This piece keeps the front bearing of a servo motor in its aluminium flange when the pinion is knocked endways with up to 500 N. The bearing's outer ring is 72 mm outside and about 61 mm inside, and stands 0.12 mm proud of the flange face, which is free out to a 103 mm bore; pockets between 43 and 50 mm radius interrupt that face except within 7° of the diagonals. Live end turns begin 7 mm behind the face and need 3 mm of clearance from any metal, and 4,000 pieces are needed a year.

A flat ring does the job, so it is laser cut from 3 mm S355, drilled, countersunk and zinc plated; 4,000 a year doesn't call for a stamping tool. The bore is 62 mm, so the ring bears on the outer race alone and stays off the seal. The outside is 102 mm, which drops into the 103 mm bore with 0.5 mm to spare all round.

Four M4 screws sit on an 87 mm circle at the diagonals, where the flange is solid enough for threads. They draw the ring down over the 0.12 mm that the bearing stands proud, so it clamps the bearing and not just the flange. Their heads are countersunk flush, and nearly 4 mm remains to the end turns. Ordinary cap heads, 4 mm high, would leave less than 1 mm to the winding.

CAD program (FreeCAD, mm):

```python
"""Bearing retainer."""

import math
import FreeCAD as App
import Part
from FreeCAD import Vector

CLEAR = {3: 3.4, 4: 4.5, 5: 5.5, 6: 6.6, 8: 9}
SUNK_HEAD = {3: (6.72, 2), 4: (8.96, 2.5)}  # ISO 10642: head diameter, key
RETAINER_D, RETAINER_BORE, RETAINER_T, RETAINER_CIRCLE = 102, 62, 3, 87


def polar(r, angle):
    return r * math.cos(math.radians(angle)), r * math.sin(math.radians(angle))


def ring_of(d, count, first=0):
    return [polar(d / 2, first + 360 * k / count) for k in range(count)]


RETAINER_SCREWS = ring_of(RETAINER_CIRCLE, 4, 45)

retainer = Part.makeCylinder(RETAINER_D / 2, RETAINER_T)
retainer = retainer.cut(Part.makeCylinder(RETAINER_BORE / 2, RETAINER_T))

# sunk, to keep the heads 4 mm from the end turns
hole_r, head_r = CLEAR[4] / 2, SUNK_HEAD[4][0] / 2
sink = head_r - hole_r  # 90 degree countersink
for x, y in RETAINER_SCREWS:
    hole = Part.makeCylinder(hole_r, RETAINER_T - sink, Vector(x, y, 0))
    head = Part.makeCone(hole_r, head_r, sink, Vector(x, y, RETAINER_T - sink))
    retainer = retainer.cut(hole.fuse(head))

result = retainer.removeSplitter()
Part.show(result)
```
